The pedals and buttons of a workshop machine sit on a free-standing column, which the operator moves to wherever he works. Give him something to lift and drag it by.

- The column is a 40 mm square steel tube with 2 mm walls. The handle goes on its front face, centred, 702 mm above the floor.
- A flange under the console reaches 32 mm out from that face, with its underside at 772 mm. The console's front edge is 75 mm out.
- The stand weighs about 10 kg; allow 200 N at the handle's end for a jerk.
- It is used with work gloves, in dust and scale, and painted with the column.
- No sharp edge may face the operator's legs.
- One per machine, 150 a year.

A plain round peg is enough for a 10 kg stand. I use 22 mm bright bar in S235, which a gloved hand closes round easily and which welds straight to the column.

It stands out 100 mm. That is a hand's width, and brings the end 25 mm in front of the console, so it can be found without looking. Its top lies 59 mm below the console's flange, which leaves room for gloved fingers.

With 200 N at the end, the bending moment at the column is 20 N m, only 19 MPa in the bar. A thinner bar would hold too, but would be poor to grip and would load the tube's 2 mm wall over a smaller ring of weld.

Both ends are faced and chamfered on the lathe. The outer end gets 2.5 mm, to be kind to hands and legs; the welded end gets 1 mm, which gives the weld a small groove.

The part in OpenSCAD (millimetres):

```openscad
// Stand handle, drawn upright: the welded end lies at z = 0, on the column's front face, and z runs straight out from it.

$fn = 96;

HANDLE_D = 22;
HANDLE_L = 100;
HANDLE_NOSE = 2.5;
HANDLE_CHAMFER = 1;

rotate_extrude()
    polygon([
        [0, 0],
        [HANDLE_D / 2 - HANDLE_CHAMFER, 0],
        [HANDLE_D / 2, HANDLE_CHAMFER],
        [HANDLE_D / 2, HANDLE_L - HANDLE_NOSE],
        [HANDLE_D / 2 - HANDLE_NOSE, HANDLE_L],
        [0, HANDLE_L]
    ]);
```
